- Right post of a care robot's column; guides a lift carriage. A mirror-image partner stands opposite.
- Datum: leg top; x forward from the column's back, y inward from its side, z up.
- Base plate: face at x 64, M6 at y 14 and 46, z 15, 33, 121.
- Cross plates: face at x 4, M4 at y 30, z 163, 205, 480, 496, 680, 720, 777, 822, 1111, 1147; 6 mm dowels at z 184, 700, 1129.
- Rail, 20 wide: face at y 60, centred on x 42, z 142 to 1022, M5 every 60 from z 162.
- Handle: outer side, M6 at x 16, z 719 and 881.
- Top beam: front, M4 at y 18 and 42, z 1149.
- Switch brackets: front, M4 at y 36, z 171, 201, 963, 993.
- Cap: z 1184.
- Load: 400 N m forward. Indoors. 100 a year.

Four faces are set by neighbours, which makes the section 60 x 60. Each face needs threads or seats at its own place along the whole length, so the metal belongs in the section: an extrusion in 6063-T6, sawn to 1,177 mm. Turned end for end it becomes the mirror-image partner, so one die serves both.

The walls are 2 mm. The front is 6, for the base screws. Inside, ribs bring the wall to 8 mm behind the rail, 6 behind the cross plates and 4 behind the handle. A 3 mm ridge outside gives the rail an edge to lie against, so it needs no alignment.

400 N m stresses the section to under 50 MPa at the top row of base screws, where holes weaken it most. Holes of 12 mm in the opposite walls let in the M6 screws and their driver.

CAD program (OpenSCAD, mm):

```openscad
// Right upright. Its origin is the middle of its foot, at x 34, y 30, z 0 of the brief; the constants count y from the robot's middle and z from the floor.

$fn = 96;
eps = 0.01;

SIDES = [1, -1];
CLEAR_6 = 6.6;
DOWEL = 6;
HALF = 274;
LEG_TOP = 113;
GUSSET_ROWS = [128, 146, 234];  // the two low rows take the pull
GUSSET_SPAN = 32;
RUNG_T = 4;
POST = 60;
POST_R = 2;
POST_TOP = 1290;
POST_WALL = 2;
POST_FRONT_WALL = 6;
// ribs: width, and thickness with the wall
RAIL_RIB = [14, 8];
RUNG_RIB = [10, 6];
HANDLE_RIB = [21, 4];
POST_X = RUNG_T + POST / 2;
POST_Y = HALF - POST / 2;
POST_FRONT = RUNG_T + POST;
POST_IN = HALF - POST;
RAIL_RIDGE = 3;  // the rail lies against it
RUNGS = [[266, 328], [583, 619], [783, 843], [1214, 1270], [880, 945]];  // low, mid, seam, head, push
DOWELLED = [0, 2, 3];  // low, seam, head
HEAD_REAR_LOW = 1250;
// size 20 profile rail
RAIL_X = 42;
RAIL_W = 20;
RAIL_LOW = 255;
RAIL_L = 880;
RAIL_PITCH = 60;
RAIL_END = 20;
SENSOR_Z = [299, 1091];
BRACKET_FOOT = 32;
HANDLE_X = 16;
HANDLE_Z = 913;
HANDLE_SPAN = 162;


// Holes through a wall that lies between x0 and x1, or between y0 and y1.
module hole_x(d, x0, x1, y, z)
    translate([x0 - eps, y, z])
        rotate([0, 90, 0])
            cylinder(d = d, h = x1 - x0 + 2 * eps);

module hole_y(d, x, y0, y1, z)
    translate([x, y0 - eps, z])
        rotate([-90, 0, 0])
            cylinder(d = d, h = y1 - y0 + 2 * eps);


// The hollow in the upright's extrusion.
module post_room() {
    inside = POST / 2 - POST_WALL;
    front = POST / 2 - POST_FRONT_WALL;
    rail = POST / 2 - RAIL_RIB[1];
    rung = POST / 2 - RUNG_RIB[1];
    handle = POST / 2 - HANDLE_RIB[1];
    u0 = RAIL_X - POST_X - RAIL_RIB[0] / 2;
    u1 = RAIL_X - POST_X + RAIL_RIB[0] / 2;
    u2 = HANDLE_RIB[0] - inside;
    v = RUNG_RIB[0] / 2;
    polygon([
        [-inside, inside], [u0, inside], [u0, rail], [u1, rail], [u1, inside],
        [front, inside], [front, -inside],
        [u2, -inside], [u2, -handle], [-inside, -handle],
        [-inside, -v], [-rung, -v], [-rung, v], [-inside, v]
    ]);
}

// A square, with a ridge on its inner wall.
module post_outside() {
    ridge = RAIL_X - RAIL_W / 2 - POST_X;
    offset(r = POST_R)
        square(POST - 2 * POST_R, center = true);
    translate([ridge - RAIL_RIDGE, POST / 2 - POST_WALL / 2])
        square([RAIL_RIDGE, RAIL_RIDGE + POST_WALL / 2]);
}

module gusset_holes()
    for (z = GUSSET_ROWS, s = SIDES) {
        y = -POST_Y + s * GUSSET_SPAN / 2;
        hole_x(CLEAR_6, POST_FRONT - POST_FRONT_WALL, POST_FRONT, y, z);
        hole_x(12, RUNG_T, RUNG_T + POST_WALL, y, z);  // lets the gusset's screws and their driver in
    }

module rung_holes() {
    for (rung = RUNGS, z = [rung[0] + 10, rung[1] - 10])
        hole_x(4, RUNG_T, RUNG_T + RUNG_RIB[1], -POST_Y, z);
    for (k = DOWELLED)
        hole_x(DOWEL, RUNG_T, RUNG_T + RUNG_RIB[1], -POST_Y, (RUNGS[k][0] + RUNGS[k][1]) / 2);
}

module head_holes()
    for (u = [-12, 12])
        hole_x(4, POST_FRONT - POST_FRONT_WALL, POST_FRONT, -POST_Y + u, HEAD_REAR_LOW + 12);

// For the rail's screws and, at its ends, the buffers.
module rail_holes()
    for (z = [RAIL_END : RAIL_PITCH : RAIL_L - RAIL_END])
        hole_y(5, RAIL_X, -POST_IN - RAIL_RIB[1], -POST_IN, RAIL_LOW + z);

module handle_holes()
    for (s = SIDES) {
        z = HANDLE_Z + s * HANDLE_SPAN / 2;
        hole_y(CLEAR_6, HANDLE_X, -HALF, -HALF + HANDLE_RIB[1], z);
        hole_y(12, HANDLE_X, -POST_IN - POST_WALL, -POST_IN, z);  // lets the handle's screws and their driver in
    }

module bracket_holes()
    for (z = SENSOR_Z, s = SIDES)
        hole_x(4, POST_FRONT - POST_FRONT_WALL, POST_FRONT, -POST_IN - BRACKET_FOOT + 8, z + s * 15);


difference() {
    linear_extrude(POST_TOP - LEG_TOP)
        difference() {
            post_outside();
            post_room();
        }
    translate([-POST_X, POST_Y, -LEG_TOP]) {
        gusset_holes();
        rung_holes();
        head_holes();
        rail_holes();
        handle_holes();
        bracket_holes();
    }
}
```
